This part closes the lower end of a drone battery's aluminium housing and carries its cells, which press down with up to 360 N when the empty aircraft climbs at full thrust. With the housing's lower edge as datum and its centre as origin, the wall is 2.5 mm thick and 212 x 140 mm outside, screw ports for 4.2 mm tapping screws lie at (±106, ±70) mm, and corner strips end on this part with free edges at x = ±92.5 mm on the long sides; the cells' underside is 5.5 mm up, on a foam pad of 186 x 120 mm that is 8 mm thick when free. The whole pack passes through a well of 226 x 154 mm, the joint is sealed against wash water, the plastic must be UL 94 V-0, and 2,000 are built a year.

The cells need a stiff floor and the housing a flat, sealed seat. I mould a tub with a flange in PC-ABS V0, parted at the flange's top.

The flange is 225 x 153 mm, which leaves 0.5 mm all round in the well. The tub below it follows the housing's plan, so the wall stands on solid plastic all round, in a bead of sealant. Its 12 mm corners leave 5 mm from each screw's axis to the tub, enough for the head.

Walls are 2.5 mm thick. Three ribs one way and four the other rise from the floor to the datum. Their top edges squeeze the pad from 8 to 5.5 mm; on the 1,300 mm² where they touch it, 360 N makes 0.28 MPa. The ribs are 1.2 mm wide at the top and widen downward for release. A gusset 18 mm high stands beside each corner strip's free edge.

The model, in build123d:

```python
"""Battery base. A ribbed tub under the housing, with a gusset against each corner guard; its flange's top is at z = 0.
The housing's wall stands on the flange all round, in a bead of silicone sealant; the bead is left out"""

from build123d import *

CASE = (212, 140)
POST = 10
BASE_H = 30
SHELL_T = 2.5
GUARD = (20, 1.5)
PACK = (CASE[0] + POST + 2 * GUARD[1], CASE[1] + POST + 2 * GUARD[1], 3)
TUB, GUSSET = (*CASE, 12), 18


def outline(points):
    """A face through the points; a third number rounds that corner."""
    wire = Wire.make_polygon([p[:2] for p in points])
    face = Face(wire)
    for p in points:
        if len(p) > 2 and p[2]:
            face = face.fillet_2d(p[2], [face.vertices().sort_by_distance(p[:2])[0]])
    return face if face.normal_at().Z > 0 else -face


def slab(x0, x1, y0, y1, r=0):
    (x0, x1), (y0, y1) = sorted((x0, x1)), sorted((y0, y1))
    return outline([(x0, y0, r), (x1, y0, r), (x1, y1, r), (x0, y1, r)])


def rounded(size, grow=0):
    """A centred rectangle (width, length, corner radius), grown all round."""
    w, l = size[0] / 2 + grow, size[1] / 2 + grow
    return slab(-w, w, -l, l, size[2] + grow)


def both_sides(half):
    """A closed outline from its +x half."""
    return [*half, *[(-p[0], *p[1:]) for p in half[::-1]]]


def rise(face, z0, z1, draft=0, mode=Mode.ADD):
    """Extrudes a face from z0 to z1; it narrows by the draft on its way."""
    start = Pos(0, 0, z0) * (face if z1 > z0 else -face)
    return extrude(start, amount=abs(z1 - z0), taper=draft, mode=mode)


def drill(places, d, depth, point=False):
    """Holes that go down the z axis of each place; a blind one may end in the drill's point."""
    tip = 0.3 * d if point else 0
    tool = Solid.revolve(Plane.XZ * outline([(0, 0), (0, -depth - tip), (d / 2, -depth), (d / 2, 0)]), 360, Axis.Z)
    add([p * tool for p in places], mode=Mode.SUBTRACT)


SIDES = (1, -1)
POSTS = [(s * CASE[0] / 2, t * CASE[1] / 2) for s, t in ((1, 1), (-1, 1), (-1, -1), (1, -1))]

w, l, edge = TUB[0] / 2 - 2, TUB[1] / 2 - 2, PACK[0] / 2 - GUARD[0] - 0.2
with BuildPart() as room:
    rise(rounded(TUB, -SHELL_T), 0, SHELL_T - BASE_H, 3)
    fillet(room.edges().group_by(Axis.Z)[0], 8 - SHELL_T)
    for x in (-60, 0, 60):
        rise(slab(x - 0.6, x + 0.6, -l, l), 0, -BASE_H, -0.7, Mode.SUBTRACT)
    for y in (-45, -15, 15, 45):
        rise(slab(-w, w, y - 0.6, y + 0.6), 0, -BASE_H, -0.7, Mode.SUBTRACT)
with BuildPart() as gussets:
    for s in SIDES:
        for t in SIDES:
            rise(slab(s * (edge - GUSSET), s * edge, t * (PACK[1] / 2 - 2.6), t * (PACK[1] / 2 - 0.1)), 0, GUSSET, 1)
    extrude(Plane.XZ * outline(both_sides([(edge - GUSSET - 1, 0), (edge - 1, GUSSET)])), PACK[1], both=True, mode=Mode.SUBTRACT)
with BuildPart() as p:
    rise(rounded(TUB), 0, -BASE_H, 3)
    fillet(p.edges().group_by(Axis.Z)[0], 8)
    rise(rounded(PACK), 0, -3, 1)
    add(room.part, mode=Mode.SUBTRACT)
    add(gussets.part)
    drill([Pos(x, y, 0) for x, y in POSTS], 4.5, 3)

result = p.part
```
